A 7.5 mm round cable runs from an instrument's housing to a screen that slides and tilts. Where it passes through a wall, this part keeps the edge off the cable and fills the hole. The instrument has one at each end of the cable, so 6,000 are needed a year.
- Hole: 12 mm square with 1.5 mm corner radii, through a 2.5 mm plastic wall.
- Outside the wall, the flat round the hole measures 20 x 20 mm.
- It is pushed in by hand from outside and must stay in when the cable is tugged.
- It must grip the cable and not turn with it.
- Splashes of water, ethanol and dilute bleach; 15 to 35 °C.

Rubber can give way to enter the hole and then hold itself there, without a nut or clip. EPDM stands up to water, ethanol and dilute bleach. I mould it in one piece.

The neck is 12 mm square and 2.5 mm long, so it fills the hole and can't turn. Behind the wall it swells to a 15 mm square barb, 1.5 mm past the hole on each side. The barb narrows to 11.4 mm at its tip, which enters the 12 mm hole and lets the rest squeeze through. This works only before the cable is in, while the bore can close: wet the barb and work it in one edge first. Round the cable the hole has just 98 mm² left for the barb's 181 mm² of rubber, too little to push it in by hand. The cable then goes through the bore from outside, wetted too.

The outer flange measures 18 x 19 mm and stays on the 20 mm flat. It is 2.5 mm thick, with a shallow square recess round the cable. The bore is 7 mm, so the 7.5 mm cable stretches it by 0.5/7 = 7% and is gripped along its length.

The model, in CadQuery:

```python
"""Strain relief."""

import cadquery as cq

WALL = 2.5
RELIEF_WINDOW = (12, 12, 1.5)


def rounded(size_x, size_y, radius):
    """A rectangle of that size with rounded corners."""
    return cq.Sketch().rect(size_x, size_y).vertices().fillet(radius)


RELIEF_BORE = 7

neck = cq.Workplane("XY").placeSketch(rounded(*RELIEF_WINDOW)).extrude(-WALL)

barb = (
    cq.Workplane("XY")
    .workplane(offset=WALL, invert=True)
    .placeSketch(rounded(15, 15, 2.5))
    .extrude(5, taper=20)
)

relief = (
    cq.Workplane("XY")
    .placeSketch(rounded(18, 19, 2))
    .extrude(2.5, taper=5)
    .faces(">Z")
    .workplane()
    .placeSketch(rounded(10, 10, 2.5))
    .cutBlind(-1.5)
    .union(neck)
    .union(barb)
    .faces(">Z")
    .workplane()
    .hole(RELIEF_BORE)
)

result = relief
```
